- Job: a post in the open frame of a bench dosing system. Some of the posts carry a 1.5 kg pump.
- Below: a cross member 30 mm wide, its top at height 0. Above: another, its underside at 215 mm.
- From each, one M8 screw stands 13.9 mm out of the face, on the post's centre line.
- Pump bracket: lies on the front face and one side face, with M4 screws on the front's centre line at 39.5, 77.5 and 99.5 mm. The fitter must be able to shift it until two pumps hang level.
- Leads are clipped along the rear.
- Loads: 15 N of pump, 45 mm to the side; 6.9 N m at the foot when someone pushes the screen near its side.
- Dry laboratory, occasional splashes.
- 100 a year.

The bracket has to slide before it is tightened, and leads need holding at the back. A post with a slot in every face does both without a single cross hole. I take stock 30 x 30 profile in anodised 6063, as wide as the members it meets, with slots 8.2 mm wide.

The post is sawn square to 215 mm. Its 6.8 mm core is already the right size for an M8 tap, so each end only needs threading. At 18 mm deep, the thread takes the 13.9 mm of screw with room to spare.

The 6.9 N m at the foot is held by one screw, 15 mm from the edge about which the post would tip: 6900 / 15 = 460 N, little for M8. Both ends are alike, so it can't be fitted upside down.

The part in CadQuery (millimetres):

```python
"""Upright."""

import cadquery as cq

PROFILE, PROFILE_R = 30, 2
SLOT_W, SLOT_LIP, SLOT_INNER, SLOT_STRAIGHT, SLOT_DEEP = 8.2, 2.1, 16.5, 4.7, 9
CORE_D, CORNER_VOID_D, CORNER_VOID_AT = 6.8, 4.2, 11.6
FRAME_H = 275
UPRIGHT_L = FRAME_H - 2 * PROFILE
FRAME_SCREW = 8
FRAME_TAP_L = 18


def profile_bar(length):
    half, floor = PROFILE / 2, SLOT_INNER / 2 - (SLOT_DEEP - SLOT_STRAIGHT)
    side = [(half, SLOT_W / 2), (half - SLOT_LIP, SLOT_W / 2), (half - SLOT_LIP, SLOT_INNER / 2), (half - SLOT_STRAIGHT, SLOT_INNER / 2), (half - SLOT_DEEP, floor)]
    slot = cq.Workplane("XY").polyline(side + [(x, -y) for x, y in reversed(side)]).close().extrude(length)

    bar = cq.Workplane("XY").rect(PROFILE, PROFILE).extrude(length).edges("|Z").fillet(PROFILE_R)
    for i in range(4):
        bar = bar.cut(slot.rotate((0, 0, 0), (0, 0, 1), 90 * i))

    def on_lip(edge):
        c = edge.Center()
        return abs(min(abs(c.x), abs(c.y)) - SLOT_W / 2) < 0.01

    return (
        bar.edges("|Z").filter(on_lip).fillet(0.5)
        .faces(">Z").workplane(origin=(0, 0, 0)).hole(CORE_D)
        .faces(">Z").workplane(origin=(0, 0, 0))
        .rarray(2 * CORNER_VOID_AT, 2 * CORNER_VOID_AT, 2, 2).hole(CORNER_VOID_D)
    )


result = (
    profile_bar(UPRIGHT_L)
    .faces("<Z").workplane(origin=(0, 0, 0)).hole(FRAME_SCREW, FRAME_TAP_L)
    .faces(">Z").workplane(origin=(0, 0, 0)).hole(FRAME_SCREW, FRAME_TAP_L)
)
```
